The robot's battery hangs between two frame plates, and this part carries it. The pack measures 287 mm across the robot, 130 along it and 76 high, has edges rounded to 4 mm, and weighs 5.4 kg. It is lifted out upward; straps above it are someone else's job.

Datum: the middle of the pack's underside. The plates' inner faces stand 296 mm apart. Each has two M4 threads, 16 mm up, 38 mm behind the middle and 37 mm ahead.

The pack's plug, 32 × 16 mm, points down, 105 mm to the left. Its socket has a body 40 × 24 mm and two ears with M3 holes 56 mm apart across the robot, and hangs under your part. Moving cables pass 5 mm below the pack, and the gear case of the wheelbase actuator moves 3 mm below its rear edge. The computer's back stands 69 mm ahead of the middle and reaches 10 mm above the pack's underside. Stairs shake everything; allow three times the weight. 30 a year.

With only 5 mm between pack and cables, and 3 between pack and gear case, the floor must be thin: 1.9 mm sheet leaves about 3 over the cables and 1.1 over the gear case. The play in the screw holes can let the tray down by 0.25, which still leaves 0.85 there. Four upturned sides, 24 high, stiffen it and keep the pack from sliding. At three times its weight the pack pulls with 159 N, 40 N on each of four M4 screws.

Across the robot the tray is 295.6 ± 0.3 mm wide over its sides, in the 296 between the plates. Inside, that leaves 2.4 mm at each end of the pack, and 2.6 at the screws, which draw the sides out to the plates: room for button heads 2.2 high. Along the robot the pack has 0.5 mm on each side, and the tray's front ends 1.6 mm short of the computer.

Bent sheet comes out a few tenths off, and a tray drawn at the full 296 might not go down between the plates. With 0.2 off each side, even the widest has 0.1 to spare.

The floor is opened 36 × 20 for the plug, and two M3 studs pressed into it carry the socket from below. The corners are notched so that the four bends do not meet.

5052 sheet bends well at a radius equal to its thickness. Laser and press brake need no tool of their own. It is anodised.

The part in CadQuery (millimetres):

```python
"""Battery tray, drawn in the robot's axes: X right, Y forward, Z up.

The middle of the pack's underside lies at (0, -67, 196).
"""

import cadquery as cq

THICK = 9.53
THIN = 1.9
CLEAR = {3: 3.4, 4: 4.5, 5: 5.5, 6: 6.6, 10: 11}
MOUNT_X = 186
RAIL_H = 28
SHIM_T = 0.46
INNER_X = MOUNT_X - RAIL_H - SHIM_T - THICK  # half the gap between the two plates
BATTERY, BATTERY_Y, BATTERY_Z = (287, 130, 76), -67, 196  # the pack's size, its middle along the robot and its underside
TRAY_SCREWS_Y = (-105, -30)
TRAY_SCREW_Z = 212
TRAY_LIP = 22
TRAY_PLAY = 0.2  # at each plate: 295.6 ± 0.3 over the bent sides, which the screws draw out to the plates
SOCKET_AT, SOCKET, SOCKET_EARS = (-105, -67), (40, 24, 22), 56


def channel(plane, half, width):
    """The floor with a bend and a straight lip at both ends. half is half the flat floor, up to the bends."""
    return (
        cq.Workplane(plane, origin=(0, BATTERY_Y, BATTERY_Z))
        .moveTo(-half - 2 * THIN, THIN + TRAY_LIP)
        .vLine(-TRAY_LIP)
        .tangentArcPoint((2 * THIN, -2 * THIN))
        .hLine(2 * half)
        .tangentArcPoint((2 * THIN, 2 * THIN))
        .vLine(TRAY_LIP)
        .hLine(-THIN)
        .vLine(-TRAY_LIP)
        .tangentArcPoint((-THIN, -THIN))
        .hLine(-2 * half)
        .tangentArcPoint((-THIN, THIN))
        .vLine(TRAY_LIP)
        .close()
        .extrude(width / 2, both=True)
    )


def make_battery_tray():
    x, y = INNER_X - TRAY_PLAY - 2 * THIN, BATTERY[1] / 2 + 0.5 - THIN
    tray = channel("XZ", x, 2 * y - 8).union(channel("YZ", y, 2 * x - 8))

    screws = (
        cq.Workplane("YZ")
        .pushPoints([(screw_y, TRAY_SCREW_Z) for screw_y in TRAY_SCREWS_Y])
        .circle(CLEAR[4] / 2)
        .extrude(MOUNT_X, both=True)
    )
    socket = (
        cq.Workplane("XY", origin=(*SOCKET_AT, BATTERY_Z))
        .rect(SOCKET[0] - 4, SOCKET[1] - 4)
        .extrude(2 * THIN, both=True)
    )
    studs = (
        cq.Workplane("XY", origin=(*SOCKET_AT, BATTERY_Z))
        .rarray(SOCKET_EARS, 1, 2, 1)
        .circle(3 / 2)  # for self-clinching M3 studs
        .extrude(2 * THIN, both=True)
    )
    return tray.cut(screws).cut(socket).cut(studs)


result = make_battery_tray()
```
